- Sits inside the front third of a drone's hollow side frame, aligns its two shells and anchors a rotor.
- Frame: two 0.5 mm aluminium shells meeting at the middle plane, 18 mm wide overall, edges rounded 8 mm deep.
- Outline in x (aft), z (up), mm. Top: (-227, 17), (-184, 83), (-114, 130), (-40, 162), (30, 173). Underside: (30, 129), (-40, 119), (-120, 89), (-180, 49), (-206, 8). Another length continues from x = 30.
- Rotor: two 6 mm metal bushes with outer ends at (-124, 133) and (-160, 111), axes leaning 33° forward. A 9 mm flange sits 14 mm down each; they are fitted from the side.
- Pull: 32 N, shared by both.
- A 5 mm lead runs 3.6 mm off the middle plane and leaves at (-132, 128), through a 10.4 mm collar that reaches 2.5 mm into the frame.
- 200 a year.

Two thin shell edges can't be bonded edge to edge with any strength, so a strip has to lap the seam from inside. It follows a curving outline and carries solid anchor blocks, which suits PA12 printed from powder.

The strip is 9 mm wide and 0.8 mm thick, set in by the shell and a 0.15 mm bond line. It would be floppy alone, so three ties cross it, each 3 mm wide. They are 1.5 mm thick on the middle plane, which leaves 0.35 mm beside the motor lead.

At each bush the strip grows into a block 10 mm wide. The flange bears under it, so the rotor's pull, 16 N a bush, presses on nylon instead of peeling a bond. The bush's way is open on one side, because the flange could not pass through from above. An 11 mm opening between the blocks lets the lead out and takes its collar, with 0.3 mm to spare all round.

The part in FreeCAD (millimetres):

```python
"""Front spine."""

import math
import FreeCAD as App
import Part
from FreeCAD import Vector

SIDES = (-1, 1)  # the two ends of a motor seat, fore and aft
GLUE = 0.15
POINT_D = 6
POINT_SHORT = 14
POINT_LONG = 24
FRAME_HALF = 9
FRAME_ROUND = 8
FRAME_WALL = 0.5
FRAME_LINE = [
    (-215, 4), (-224, 8), (-227, 17), (-222, 34), (-208, 57), (-184, 83), (-153, 106), (-114, 130), (-78, 149), (-40, 162), (0, 170), (45, 174),
    (100, 170), (150, 160), (190, 153), (230, 151), (270, 157), (305, 172), (340, 197), (375, 226), (410, 248), (445, 260), (480, 263), (520, 259),
    (560, 247), (592, 229), (610, 212), (616, 202), (614, 193), (605, 190), (597, 195), (585, 206), (562, 219), (530, 231), (495, 238), (465, 237),
    (435, 228), (406, 211), (381, 190), (357, 166), (331, 144), (300, 124), (268, 110), (240, 103), (222, 97), (214, 84), (220, 62), (234, 37),
    (246, 21), (249, 12), (244, 4), (235, 3), (227, 8), (210, 29), (185, 62), (155, 93), (120, 115), (80, 126), (40, 129), (0, 126), (-40, 119),
    (-80, 106), (-120, 89), (-151, 71), (-180, 49), (-196, 29), (-202, 17), (-206, 8)]
NOTCH = 11
SPINE_HALF, SPINE_T, SPINE_JOINTS, TIE = 4.5, 0.8, (30, 339), (3, 1.5)  # the strip that laps the shells' seam from inside
TIES = [((-184, 83), (-166, 61)), ((-60, 156), (-50, 116)), ((22, 172), (22, 128))]
SLANT, FRONT_SEAT = 33, (-142, 122)
SEAT_EARS = 21
LEAD_AT = 11.5


def rim_points(line):
    """Points and directions round a smooth closed outline that runs clockwise, and how far round it each of them lies."""
    curve = Part.BSplineCurve()
    curve.interpolate(Points=[Vector(u, 0, v) for u, v in line], PeriodicFlag=True)
    marks = [0.0]
    for a, b in zip(line, line[1:] + line[:1]):
        marks.append(marks[-1] + math.dist(a, b))
    steps = [a + (b - a) * f for a, b in zip(marks, marks[1:]) for f in (0, 0.5)] + marks[-1:]
    at = lambda m: curve.value(m % marks[-1])
    return [(at(m), (at(m + 0.01) - at(m - 0.01)).normalize()) for m in steps], steps


def spline(points, start, end, knots):
    """A cubic edge that passes each point at its knot, with the given derivatives at its ends."""
    last = len(points) - 1
    rows = [(points[0] + start * ((knots[1] - knots[0]) / 3), 0.0)]
    for i in range(1, last):
        t0, t1, t2, t3, t4 = [knots[min(max(k, 0), last)] for k in range(i - 2, i + 3)]
        before = (t3 - t2) ** 2 / ((t3 - t0) * (t3 - t1))
        after = (t2 - t1) ** 2 / ((t4 - t1) * (t3 - t1))
        known, ratio = rows[-1]
        pivot = 1 - before - after - before * ratio
        rows.append(((points[i] - known * before) * (1 / pivot), after / pivot))
    poles = [points[-1], points[-1] - end * ((knots[-1] - knots[-2]) / 3)]
    for known, ratio in reversed(rows):
        poles.append(known - poles[-1] * ratio)
    poles.append(points[0])
    poles.reverse()
    curve = Part.BSplineCurve()
    curve.buildFromPolesMultsKnots(poles, [4] + [1] * (last - 1) + [4], knots, False, 3)
    return curve.toShape()


def pillow(line, levels, span=8):
    """A solid through one outline, set in by so much at each height: levels of (height, inset)."""
    spots, steps = rim_points(line)
    cuts, wires = [*range(0, len(spots) - 3, span), len(spots) - 1], []
    normal = Vector(0, -1, 0)
    for high, inset in levels:
        points = [p + way.cross(normal) * inset + normal * high for p, way in spots]
        pace = lambda k, j: spots[k][1] * ((points[k] - points[j]).Length / (spots[k][0] - spots[j][0]).Length)
        wires.append(Part.Wire([spline(points[a:b + 1], pace(a, a + 1), pace(b, b - 1), [m - steps[a] for m in steps[a:b + 1]])
                                for a, b in zip(cuts, cuts[1:])]))
    return Part.makeLoft(wires, True, False, False, 8)


def seat_place():
    """Under a motor seat: Z along the shaft, X toward the wing."""
    x, z = FRONT_SEAT
    return App.Placement(Vector(x, 0, z), App.Rotation(Vector(0, 1, 0), -SLANT))


def spine_body(wall, half):
    """The frame set in by wall, as far as half to each side of its seam."""
    levels = [(y, FRAME_ROUND - (FRAME_ROUND - wall) * math.sqrt(1 - (y / (FRAME_HALF - wall)) ** 2)) for y in (-half, -half / 2, 0, half / 2, half)]
    return pillow(FRAME_LINE, levels)


def frame_spine():
    """Bonded inside both shells all round their seam: it aligns them, and its blocks bear the hard points' flanges"""
    seat = seat_place().toMatrix()

    room = spine_body(FRAME_WALL + GLUE + SPINE_T, SPINE_HALF + 0.5)
    for a, b in TIES:
        long = math.dist(a, b) + 4
        tie = Part.makeBox(long, TIE[1], TIE[0], Vector(-long / 2, -TIE[1] / 2, -TIE[0] / 2))
        angle = math.degrees(math.atan2(b[1] - a[1], b[0] - a[0]))
        tie.Placement = App.Placement(Vector((a[0] + b[0]) / 2, 0, (a[1] + b[1]) / 2), App.Rotation(Vector(0, -1, 0), angle))
        room = room.cut(tie)
    for way in SIDES:
        block = Part.makeBox(POINT_D + 4, 2 * FRAME_HALF, POINT_LONG,
                             Vector(way * SEAT_EARS - (POINT_D + 4) / 2, -FRAME_HALF, -POINT_SHORT))
        room = room.cut(block.transformed(seat))

    spine = spine_body(FRAME_WALL + GLUE, SPINE_HALF).cut(room)
    wide, deep = POINT_D + GLUE, 3 * POINT_D + GLUE
    for way in SIDES:
        slot = Part.makeBox(wide, deep, POINT_LONG, Vector(way * SEAT_EARS - wide / 2, POINT_D - deep / 2, -POINT_SHORT - 1))
        slot = slot.makeFillet(POINT_D / 2, [e for e in slot.Edges if abs(e.Length - POINT_LONG) < 1e-6])
        spine = spine.cut(slot.transformed(seat))
    notch = Part.makeCylinder(NOTCH / 2, POINT_SHORT + 1, Vector(LEAD_AT, 0, -POINT_SHORT - 1))
    return spine.cut(notch.transformed(seat))


x0 = -300
x1 = SPINE_JOINTS[0]

length = Part.makeBox(x1 - x0 - 2 * GLUE, 2 * FRAME_HALF, 300, Vector(x0 + GLUE, -FRAME_HALF, 0))

result = frame_spine().common(length).removeSplitter()
Part.show(result)
```
